This gear takes the motor's drive round a right angle and passes it to an idler. It runs loose on the robot's axle. Positions x are along the axle, from the motor's axis.

- Axle: steel, 2.8 mm, round from x −13.6 to 10.6 mm. A slower gear turns with it from x 10.6.
- Motor pinion: 8 teeth, module 0.4, 20 degrees, shift +0.4, tip diameter 4.2 mm; it spans 7.9 to 11.8 mm from the axle. Ratio about 6.
- Idler: 55 teeth, same module, shift −0.4, x 7.6 to 9.6 mm, centre distance 13.55 mm. Ratio about 4.2.
- A fixed post, 2.8 mm across and 7.4 mm from the axle, ends at x −4.05 to back the gear against the pinion.
- Another fixed post passes 11.7 mm from the axle.

About 2,290 rpm and 0.4 N mm, dry, both directions. 200,000 a year.

Two gears on one loose sleeve suit a single acetal moulding, which needs no oil on steel. The crown has 49 teeth, for 6.1 to 1. They run from 9.6 to 10.8 mm radius, either side of the 9.8 mm pitch radius and well inside the pinion's length. Their flanks are shaped to that pinion.

The crown's back is at x −4, so the post supports it with 0.05 mm of play, close to the mesh. The rim, 10.9 mm in radius, clears the other post.

The idler's pinion has 13 teeth and is 3 mm long, to cover the 2 mm wheel with room for end play. It stops at x 10, 0.6 mm short of the slower gear.

The 2.9 mm bore is 16 mm long, so 0.1 mm of play lets the crown tilt very little. Both sets of teeth form in one mould plate, so the hub between them must end no thinner than the 13-tooth pinion's tips, which stand at 3.12 mm radius. Draft takes 0.115 mm off its radius from the crown to x 7: a 6.4 mm hub would end at 3.085 mm, an undercut of 0.035 mm. The hub is therefore 6.5 mm at the crown (`red_hub_d`) and ends at 3.135 mm, so the pinion draws freely. The sprue stands on a small boss beside the rear hub, where its stub turns in free air.

CAD program (build123d, mm):

```python
"""Red gear. Crown gear with a pinion; it runs loose on the round middle of the output shaft. Z = x."""

from math import acos, cos, degrees, pi, radians, sin, tan
from build123d import *

hole_d = 3.5
lead_in = 0.4
gear_play = 0.1
draft_angle, deep_draft = 1, 0.6
module, pressure_angle, backlash = 0.4, 20, 0.1
motor_teeth = 8
crown_teeth = 49
red_teeth = 13
motor_form = (0.4, 1.25, 0.85)
pinion_form = (0.4, 1.55, 0.9)
shaft_d = 2.8
crown_in, crown_out, crown_back, gear_web = 9.6, 10.8, -4, 1.2
crown_tip_room, crown_root_room = 0.07, 0.15
red_hub_d, red_hub_x, red_pinion_x = 6.5, -6, (7, 10)  # at its drafted end the hub is still wider than the pinion, which draws out past it
gate_boss_d, gate_boss_r = 2.6, 3.9  # takes a gear's sprue beside its hub, where the stub turns in free air


def polar(r, angle):
    return (r * cos(radians(angle)), r * sin(radians(angle)))


def level(z):
    return Plane.XY.offset(z)


def drafted(amount, angle=draft_angle, mode=Mode.ADD):
    """Extrudes the open sketch along Z, its sides leaning in by the mould's draft."""
    bodies = []
    for prism in extrude(amount=abs(amount), dir=(0, 0, amount), mode=Mode.PRIVATE).solids():
        box = prism.bounding_box()
        root = Plane((0, 0, box.min.Z if amount > 0 else box.max.Z), z_dir=(0, 0, amount))
        bodies.append(prism.draft([f for f in prism.faces() if abs(f.normal_at().Z) < 0.5], root, angle))
    add(bodies, mode=mode)


def turned(outline, arc=360):
    """A solid of revolution about Z through the (radius, z) corners."""
    return Solid.revolve(Face(Wire.make_polygon([(r, 0, z) for r, z in outline])), arc, Axis.Z)


def peg_holes(points, mouth, end, d=hole_d, through=True, lead=lead_in):
    """Holes along Z, with a lead-in at the mouth and, if they go through, at the other end."""
    r, step = d / 2, lead if end > mouth else -lead
    far = [(r, end - step), (r + lead, end)] if through else [(r, end)]
    with Locations(*points):
        add(turned([(0, mouth), (r + lead, mouth), (r, mouth + step), *far, (0, end)]), mode=Mode.SUBTRACT)


def taper(d, root, tip):
    """A drafted pin on the Z axis, of diameter d at its root."""
    return turned([(0, root), (d / 2, root), (d / 2 - abs(tip - root) * tan(radians(deep_draft)), tip), (0, tip)])


def half_tooth(teeth, form, r):
    """Half the angle (radians) that an involute tooth fills at radius r."""
    alpha = radians(pressure_angle)
    at_r = acos(min(1, module * teeth / 2 * cos(alpha) / r))
    thickness = module * (pi / 2 + 2 * form[0] * tan(alpha)) - backlash / 2
    return thickness / (module * teeth) + tan(alpha) - alpha - tan(at_r) + at_r


def gear_radii(teeth, form):
    """Root and tip radius."""
    shift, dedendum, addendum = form
    return module * (teeth / 2 + shift - dedendum), module * (teeth / 2 + shift + addendum)


def gear_face(teeth, form):
    """An involute spur gear with its first tooth on +X."""
    root, tip = gear_radii(teeth, form)
    start = max(root, module * teeth / 2 * cos(radians(pressure_angle)))
    edges = []
    for k in range(teeth):
        def at(r, side, turn=k):
            return polar(r, 360 * turn / teeth + side * degrees(half_tooth(teeth, form, r)))
        for side in (-1, 1):
            edges.append(Edge.make_three_point_arc(at(start, side), at((start + tip) / 2, side), at(tip, side)))
            if start > root:
                edges.append(Edge.make_line(at(root, side), at(start, side)))
        edges += [Edge.make_line(at(tip, -1), at(tip, 1)), Edge.make_line(at(root, 1), at(root, -1, k + 1))]
    face = Face(Wire(edges))
    return face if face.normal_at().Z > 0 else -face


def crown_section(r):
    """Section of a face-gear tooth at radius r, conjugate to the motor pinion."""
    rolling = r * motor_teeth / crown_teeth
    slope = tan(acos(module * motor_teeth / 2 * cos(radians(pressure_angle)) / rolling))
    width = rolling * 2 * (pi / motor_teeth - half_tooth(motor_teeth, motor_form, rolling)) - backlash
    root, tip = gear_radii(motor_teeth, motor_form)
    half = [(width / 2 + (depth - rolling) * slope, -depth) for depth in (tip + crown_root_room, root + crown_tip_room)]
    return Wire.make_polygon([(r, y, z) for y, z in half] + [(r, -y, z) for y, z in half[::-1]])


def gate_boss(root, tip):
    with Locations((gate_boss_r, 0)):
        add(taper(gate_boss_d, root, tip))


foot = -gear_radii(motor_teeth, motor_form)[1] - crown_root_room
with BuildPart() as gear:
    with BuildSketch(level(crown_back)):
        Circle(crown_out + 0.1)
    drafted(foot - crown_back)
    with BuildSketch(level(foot)):
        Circle(crown_in - 0.1)
    drafted(crown_back + gear_web - foot, mode=Mode.SUBTRACT)
    with PolarLocations(0, crown_teeth):
        add(Solid.make_loft([crown_section(crown_in), crown_section(crown_out)], ruled=True))
    add([taper(red_hub_d, crown_back, red_pinion_x[0]), taper(red_hub_d, crown_back, red_hub_x)])
    gate_boss(crown_back, red_hub_x)
    extrude(Pos(0, 0, red_pinion_x[0]) * gear_face(red_teeth, pinion_form), amount=red_pinion_x[1] - red_pinion_x[0])
    peg_holes([(0, 0)], red_hub_x, red_pinion_x[1], shaft_d + gear_play, through=False, lead=0.3)

result = gear.part
```
